For 20,000 gloves a year we need the foot that ties a wrist-mounted air distributor to the soft hand wrap. It is fixed to the wrap before anything else is there. Take x across the wrist and y toward the fingers. The wrap's face is level at z = 0 from x = 7 to 17.5; it falls to -3.3 at x = -8 and to -1.2 at x = 23. The distributor stands on a hollow keel, open below, 10 mm wide and centred on y = -1, with 1.4 mm walls. Its foot runs from x = -8 to 17.5, 1.2 mm above the wrap. Toward the hose the keel and its hollow run on to x = -19, rising clear of the wrap, with no wall across at x = -8. A snagged hose at x = -31 can pull the distributor toward -y with 30 N.

A soft wrap holds best by many stitches, so the foot is a plate of 31 x 18 mm with 24 needle holes, in two rows 14 mm apart. The hose pulls well to one side, so it twists the foot as well as dragging it: 30 N x 38.5 mm = 1.2 N m. The long plate keeps the outer stitches far from the centre; I estimate 9 N on the worst of them. The thread lies in grooves 0.4 mm deep.

The plate is 1.2 mm thick and bends with the wrap's face, so it neither rocks nor presses on an edge.

An island, 0.9 mm high, fits inside the keel with 0.15 mm of play at both sides and at the end near x = 17.5. Its other end faces the keel's open hollow; there the plate's bend at x = 7 helps, since the keel would have to climb it to slide toward +x. Together they place the distributor, and the island gives the cement a side wall to hold.

ABS bonds to a keel of the same plastic, and injection moulding gives bends, island and holes at once.

The part in CadQuery (millimetres):

```python
"""Manifold sole. Sewn to the flat wrap first, in two rows; the hardest tug on the hose asks 9 N of a stitch. Its island enters the distributor's keel"""

import cadquery as cq

PLAY = 0.15
PAD_R = 2
SOLE_T = 1.2
PEG_HIGH = 0.9
STITCH_HOLE = 1.2
STITCH_SUNK = 0.4
STITCH_PITCH = 2.4
COVER_LONG = 78
COVER_ARCH = 7.2
PLATE_T = 1.4
WRIST = [(-30, -8.1), (7, 0), (17.5, 0), (45, -5.8)]  # the wrap's face under the manifold, as (x, z)
SADDLE_X, SADDLE_WIDE, SADDLE_Y, SADDLE_ROWS = (-8, 23), 18, -1, 14  # the manifold's sole
KEEL_X = (-19, 17.5)
KEEL_WIDE = 10


def stitch_grooves(ends, y, rows, middle, clear=STITCH_PITCH / 2):
    """Two rows of needle holes between a sole's ends, from `clear` each side of x = middle outward, and the grooves that the thread lies in."""
    rooms = [abs(end - middle) - clear - STITCH_HOLE + 0.1 for end in ends]
    xs = sorted(middle + side * (clear + k * STITCH_PITCH) for side, room in zip((-1, 1), rooms) for k in range(int(room / STITCH_PITCH) + 1))
    row_ys = (y - rows / 2, y + rows / 2)
    holes = (
        cq.Workplane("XY")
        .pushPoints([(x, row_y) for x in xs for row_y in row_ys])
        .circle(STITCH_HOLE / 2)
        .extrude(COVER_ARCH, both=True)
    )
    groove_wide = STITCH_HOLE + 0.2
    grooves = (
        cq.Workplane("XY")
        .pushPoints([((xs[0] + xs[-1]) / 2, row_y) for row_y in row_ys])
        .slot2D(xs[-1] - xs[0] + groove_wide, groove_wide)
        .extrude(COVER_ARCH, both=True)
    )
    return holes, grooves


def below(line):
    """All that lies under a line of points (x, z)."""
    return (
        cq.Workplane("XZ")
        .polyline([(line[0][0], -40), (line[-1][0], -40), *line[::-1]])
        .close()
        .extrude(COVER_LONG, both=True)
    )


def under_sole(lift=0.0):
    """What lies below the wrap's face, or `lift` further up."""
    return below([(x, z + lift) for x, z in WRIST])


def keel_block(inset, start=KEEL_X[0]):
    return (
        cq.Workplane("XY", origin=((start + KEEL_X[1]) / 2, SADDLE_Y, 0))
        .box(KEEL_X[1] - start - 2 * inset, KEEL_WIDE - 2 * inset, 2 * COVER_ARCH)
        .edges("|Z")
        .fillet(2.5 - inset)
    )


middle, long = (sum(SADDLE_X) / 2, SADDLE_Y), SADDLE_X[1] - SADDLE_X[0]
holes, grooves = stitch_grooves(SADDLE_X, SADDLE_Y, SADDLE_ROWS, middle[0])
island = keel_block(PLATE_T + PLAY, SADDLE_X[0]).intersect(under_sole(SOLE_T + PEG_HIGH))
plate = (
    cq.Workplane("XY", origin=(*middle, 0))
    .box(long, SADDLE_WIDE, 2 * COVER_ARCH)
    .edges("|Z")
    .fillet(PAD_R)
    .intersect(under_sole(SOLE_T))
    .union(island)
    .cut(grooves.cut(under_sole(SOLE_T - STITCH_SUNK)))
    .cut(holes)
    .cut(under_sole())
)

result = plate
```
